Each arm of our six-rotor sprayer needs a beam from its hinge socket to its motor. Datum: the beam's root end, x outward.

The socket has a round bore of 40.05 mm and grips x = 0 to 60, with an M3 screw entering from each side at x = 32. The motor clamp has the same bore and grips x = 625 to 695, with M3 screws from both sides at 650 and 670. The rotor's shaft stands at 660 and lifts with up to 130 N.

Cables run inside: a loom 9.8 mm thick leaves upward at 656 through a 20 mm bush, and on four of the six arms a 3.2 mm lead leaves at 608, 60° to one side of straight down, through a grommet for a 7 mm hole. All six beams are to be alike; a blind grommet shuts the hole where no lead passes. A root plug and an end lamp will be made to suit the bore; the lamp seats at 700.

Low mass and price matter. Mist and sun. 1,800 a year.

The bores call for a round tube of 40 mm, and the lamp's seat makes it 700 mm long. What remains is wall and material.

With a 2 mm wall the section modulus is 2,160 mm³. The worst moment is at the socket's mouth: 130 N × 600 mm = 78 N·m, so 36 MPa. Phenolic laminate tube carries that, weighs about 0.23 kg and costs far less than carbon. Aluminium with the same wall would be twice as heavy. With a 1 mm wall it would weigh the same 0.23 kg and bear its 67 MPa with ease, so mass doesn't rule it out.

The price is stiffness. At about 7 GPa the rotor rises by 31 mm at full thrust. On the 1 mm aluminium tube, at 69 GPa, it would rise by only 6 mm. This must be tested in flight, with both tubes, before the laminate is settled on; a carbon tube of the same size would fit.

The tube is ordered ground to 40 mm, +0/-0.1, because stock tube can be too thick for the 40.05 mm bores. It is sawn and then drilled in a jig. Bare edges of laminate soak up mist, so the ends and holes are then sealed with varnish, and so is the outside from x = 60 to 625, where grinding has cut through the resin skin. The lengths that the socket and the clamp grip are wiped clean, to fit the bores. Peg holes of 3.1 mm lie at the sides, on the neutral axis for lift. The 20 mm hole comes inside the clamp, and the 7 mm hole lies only 52 mm from the rotor, where the moment is small.

CAD program (CadQuery, mm):

```python
"""Arm tube."""

from math import cos, radians, sin
import cadquery as cq

ROTOR_R, HINGE_R = 920, 252
SIDES = (1, -1)
GROMMET_HOLE = 7
TUBE_SEAT = 8
TUBE_D = 40
TUBE_WALL = 2
TUBE_L = 700
SOCKET_PEG_X = 40
CLAMP_PEG_X = 10
LEAD_X, LEAD_HOLE = -4, 20  # takes the loom's bush
TUBE_START = HINGE_R + TUBE_SEAT
NOZZLE_LEAD_R, NOZZLE_LEAD_WAY = 868, (0, -sin(radians(60)), -cos(radians(60)))

TUBE_HOLES = ([(SOCKET_PEG_X - TUBE_SEAT, (0, s, 0), 3.1) for s in SIDES]
              + [(ROTOR_R - TUBE_START + a * CLAMP_PEG_X, (0, s, 0), 3.1) for a in SIDES for s in SIDES]
              + [(ROTOR_R - TUBE_START + LEAD_X, (0, 0, 1), LEAD_HOLE), (NOZZLE_LEAD_R - TUBE_START, NOZZLE_LEAD_WAY, GROMMET_HOLE)])

part = cq.Workplane("YZ").circle(TUBE_D / 2).circle(TUBE_D / 2 - TUBE_WALL).extrude(TUBE_L)
for x, way, d in TUBE_HOLES:
    plane = cq.Plane(origin=(x, 0, 0), xDir=(1, 0, 0), normal=way)
    part = part.cut(cq.Workplane(plane).circle(d / 2).extrude(TUBE_D))

result = part
```
